Two hundred machines a year need a worktop that ties a laser's column and a conveyor's base to a tube frame 642 mm wide, which ends 385 mm behind the datum at the frame's middle and has a bowed front of 2,050 mm radius that reaches 413 mm forward. Measured from that datum to the right and to the back, the frame has M5 threads at ±303, ±340; the column's foot is held by M8 screws at -14 and 84, -85 and 75; the conveyor's base by M6 screws at -239.5 and -14.5, -304.5 and -229.5; and cables pass 60 mm grommets at -20, 280 and 200, 170. The column carries 20 kg at 144 mm to its left and 40 mm forward, and a hand may press down with 200 N at 365 mm to its left and 262 mm forward; a hand may also lean with 200 N on the conveyor's end, 1,043 mm to the right of the middle of its base and 88 mm forward; operators rest their arms on the front edge.

The column and the conveyor set this part. Weight and hand tip the column with 101 N m sideways and 60 N m forward. Over screw spacings of 98 and 160 mm, the worst M8 screw pulls with about 0.7 kN. In 12 mm of 6061-T6 it has thread for one and a half diameters, so column and conveyor screw straight into the table without nuts underneath.

The hand on the conveyor's end tips its base with 209 N m sideways and 18 N m forward. Over screw spacings of 225 and 75 mm, the worst M6 screw pulls with about 0.6 kN, on 10 mm of thread. If a strip of the plate 250 mm wide, as wide as that base, took all 209 N m, it would be stressed to 35 N/mm², and 6061-T6 yields at 240 or more.

The plate weighs about 17 kg; steel of that thickness would weigh 48. It overhangs the frame by 4 mm all round and follows the bowed front, which hides the joint. The corners have 9 mm radii.

The outline and large holes are laser-cut, then the threads are drilled and tapped. A router rounds the rim to a 2 mm radius on both faces before the plate is coated, because arms rest there and sharp edges would dig into them. The M5 holes at the corners are plain, since turned caps on top take the countersunk heads. Black powder coating finishes it.

The model, in OpenSCAD:

```openscad
// Table.

$fn = 96;
EPS = 0.01;

SIDES = [-1, 1];
M5_CLEARANCE = 5.5;
M6 = 6;
M8 = 8;
FRAME_W = 642;
FRAME_REAR = 385;
// the curved front, in plan
BOW_APEX = -436;
BOW_ANGLE = 8.5;
BOW_R = 2050;
BOW_CORNER = 5;
TABLE_T = 12;
TABLE_LIP = 4;
TABLE_ROUND = 2;
CORNER_X = 303;
CORNER_Y = 340;
GROMMET_D = 60;
GROMMETS = [[-20, 280], [200, 170]];
BEAM_Y = -267;
STAND_X = -127;
GRID = 25;
COLUMN_X = 58;
COLUMN_Y = -5;
FOOT_SCREW_X = [-72, 26];
FOOT_SCREW_Y = 80;

RIM_STEPS = 12;

TABLE_SCREWS = [for (i = SIDES, j = SIDES) [i * CORNER_X, j * CORNER_Y]];
WORK_SCREWS = [for (i = SIDES, j = SIDES) [STAND_X + i * 4.5 * GRID, BEAM_Y + j * 1.5 * GRID]];
FOOT_SCREWS = [for (x = FOOT_SCREW_X, j = SIDES) [COLUMN_X + x, COLUMN_Y + j * FOOT_SCREW_Y]];

function arc(centre, r, from, to, steps = 24) =
    [for (k = [0 : steps]) let (a = from + (to - from) * k / steps) centre + r * [cos(a), sin(a)]];

// The plan with the curved front, inset from the frame's outside.
module bow(inset = 0) {
    r = BOW_CORNER - inset;
    x = FRAME_W / 2 - BOW_CORNER;
    rear = FRAME_REAR - BOW_CORNER;
    front = BOW_APEX + x * tan(BOW_ANGLE) + BOW_CORNER / cos(BOW_ANGLE);
    polygon(concat(
        arc([0, BOW_APEX + BOW_R / cos(BOW_ANGLE)], BOW_R - inset, 270 - BOW_ANGLE, 270 + BOW_ANGLE, 96),
        arc([x, front], r, 270 + BOW_ANGLE, 360),
        arc([x, rear], r, 0, 90),
        arc([-x, rear], r, 90, 180),
        arc([-x, front], r, 180, 270 - BOW_ANGLE)
    ));
}

// The board, with the rim rounded above and below, where arms rest.
module board() {
    hull()
        for (k = [0 : RIM_STEPS]) {
            a = 90 * k / RIM_STEPS;
            z = TABLE_ROUND * (1 - sin(a));
            translate([0, 0, z])
                linear_extrude(TABLE_T - 2 * z)
                    bow(TABLE_ROUND * (1 - cos(a)) - TABLE_LIP);
        }
}

module holes(seats, d) {
    for (s = seats)
        translate([s[0], s[1], -EPS])
            cylinder(d = d, h = TABLE_T + 2 * EPS);
}

difference() {
    board();
    holes(GROMMETS, GROMMET_D);
    holes(TABLE_SCREWS, M5_CLEARANCE);
    holes(WORK_SCREWS, M6);
    holes(FOOT_SCREWS, M8);
}
```
